A pallet conveyor's chain slides along the top of an aluminium beam. This part lies between them and guides the chain.
- Track in the beam: 44 mm wide, 15 mm deep, 1,455 mm long, with metal blocks beside the chain at both ends. Its floor is 4 mm thick, and 8 mm along the middle 12 mm.
- Chain: duplex, 32.8 mm over its outer plates, which are straight and 14.7 mm high. Pin ends stick out from 4.8 mm above the plates' lower edge.
- The chain's lower edge runs 10 mm above the track's floor, at 0.2 m/s either way.
- Load: 1,960 N down and 590 N sideways over 1,000 mm. Sideways play at most 0.5 mm each way.
- 5 to 40 °C, dust, no regular oiling. 40 a year.

A dry sliding chain wants polyethylene, so this is a bar of UHMW polyethylene, listed as HDPE, sawn and then milled. It is 43.6 mm wide to drop into the track, and 14 mm high.

A groove 33.3 mm wide and 4 mm deep leaves the chain, 32.84 mm over its plates, 0.23 mm a side. Away from its screws the strip can itself shift 0.2 mm a side in the track, which makes 0.43 mm each way. A groove of 33.5 mm would make it 0.53 mm: 0.03 mm more than allowed. The groove's flanks stop below the pin ends, so only the smooth plates rub. Over the last 20 mm at each end the groove widens by 2 mm a side, which leads the chain in.

Heat decides the fixing. Half the strip grows by 722 × 0.0002 × 20 K = 2.9 mm between 20 and 40 °C. So the strip is 1,445 mm long, 5 mm short at each end, and is held only near its middle by four countersunk M5 screws at 40 mm pitch, tapped into the 8 mm middle of the track's floor. Their heads lie 1 mm below the sliding face.

The model, in FreeCAD:

```python
"""Station strip. x runs along it from one end; z = 0 is the sliding face, 10 mm above the track's floor."""

import FreeCAD as App
import Part
from FreeCAD import Vector

CLEAR = {3: 3.4, 4: 4.5, 5: 5.5, 6: 6.6, 8: 9, 10: 11, 12: 13.5}
SINK = 2.24  # ISO 10642 head, in diameters
STATION = dict(name="Station", ends=(-635, 884), drive=-130, stands=(-533, 627))
BEAM_SETBACK = 32
STRIP_W, STRIP_T, STRIP_PITCH, STRIP_SUNK = 43.6, 10, 40, 1
STRIP_GROOVE, STRIP_FLANK, STRIP_FLARE = 33.3, 4, (20, 2)
STRIP_GAP = 5  # at each end, room to grow toward the thrust blocks


def outline(points):
    """A closed polygon."""
    corners = [Vector(x, y, 0) for x, y in points]
    return Part.Face(Part.makePolygon(corners + corners[:1]))


def beam_length(conveyor):
    return conveyor["ends"][1] - conveyor["ends"][0] - 2 * BEAM_SETBACK


def strip_screws(conveyor):
    """The strip is fixed at its middle only, and grows toward both ends when warm."""
    return [beam_length(conveyor) / 2 + k * STRIP_PITCH for k in (-1.5, -0.5, 0.5, 1.5)]


def strip_holes(conveyor):
    return [x - STRIP_GAP for x in strip_screws(conveyor)]


def strip_flank(length):
    """One side of the chain's groove, flared at both ends."""
    (run, flare), half = STRIP_FLARE, STRIP_GROOVE / 2
    return [(0, half + flare), (run, half), (length - run, half), (length, half + flare)]


conveyor = STATION

length = beam_length(conveyor) - 2 * STRIP_GAP
flank = strip_flank(length)
part = Part.makeBox(length, STRIP_W, STRIP_T + STRIP_FLANK, Vector(0, -STRIP_W / 2, -STRIP_T))
groove = outline(flank + [(x, -y) for x, y in reversed(flank)])
part = part.cut(groove.extrude(Vector(0, 0, STRIP_FLANK)))

radius = CLEAR[5] / 2
sink_radius = SINK * 5 / 2 + STRIP_SUNK
down = Vector(0, 0, -1)
for x in strip_holes(conveyor):
    top = Vector(x, 0, 0)
    part = part.cut(Part.makeCylinder(radius, STRIP_T + 1, top, down))
    # 90 degree countersink: as deep as the radius shrinks
    part = part.cut(Part.makeCone(sink_radius, radius, sink_radius - radius, top, down))

result = part
Part.show(result)
```
